A flat mica heater, 120 × 60 mm, works at up to 180 °C under an aluminium well and must be pressed against it evenly, through a mica sheet that covers it. From the heater's middle, M3 screws pull at (±42, ±36) with about 330 N each into bosses that end 1 mm short of the sheet's outer face; a 16 mm thermal cut-out at (0, 40), a sensor at (0, −38) and the heater's leads at x ±26 on the cut-out's side must stay clear. The part is fitted and replaced through a hatch of 122 × 84 mm, and 3,000 a year are required.

Stiffness decides this part, so it is plain steel sheet, laser-cut and left flat. Galvanised stock needs no further finish.

The middle covers the heater exactly, 120 × 60 mm. Four ears, 10 mm wide, reach out to the screws and make the plate 82 mm across, which passes the hatch with 1 mm a side. Between the ears the edge stays at 30 mm, 2 mm clear of the cut-out, and the leads come out beside the ears.

Each screw pulls 6 mm outside the heater's edge, so an ear's root carries 330 × 6 = 2,000 N mm. At 3 mm thick the section is 10 × 3² / 6 = 15 mm³ and the stress 130 MPa, which ordinary galvanised sheet bears. At 2 mm it would be 300 MPa, where such sheet may already yield and the pressure fade. The holes are 3.4 mm, and corners are rounded to 2 mm.

The model, in FreeCAD:

```python
"""Clamp plate."""

import FreeCAD as App
import Part
from FreeCAD import Vector

M3_CLEAR = 3.4
HEATER = (120, 60, 3)
CLAMP_SCREWS = [(x, y) for x in (-42, 42) for y in (-36, 36)]
CLAMP_T = 3
CLAMP_EAR = 10

length, width = HEATER[:2]
plate = Part.makeBox(length, width, CLAMP_T, Vector(-length / 2, -width / 2, 0))

ear_x, ear_y = CLAMP_SCREWS[-1]
ear_length = 2 * ear_y + CLAMP_EAR
ears = [
    Part.makeBox(CLAMP_EAR, ear_length, CLAMP_T, Vector(x - CLAMP_EAR / 2, -ear_length / 2, 0))
    for x in (-ear_x, ear_x)
]
plate = plate.multiFuse(ears).removeSplitter()

# Only the upright edges have their centre at mid-thickness
corners = [e for e in plate.Edges if abs(e.CenterOfMass.z - CLAMP_T / 2) < 1e-3]
plate = plate.makeFillet(2, corners)

holes = [Part.makeCylinder(M3_CLEAR / 2, CLAMP_T, Vector(x, y, 0)) for x, y in CLAMP_SCREWS]
plate = plate.cut(holes)

result = plate
Part.show(result)
```
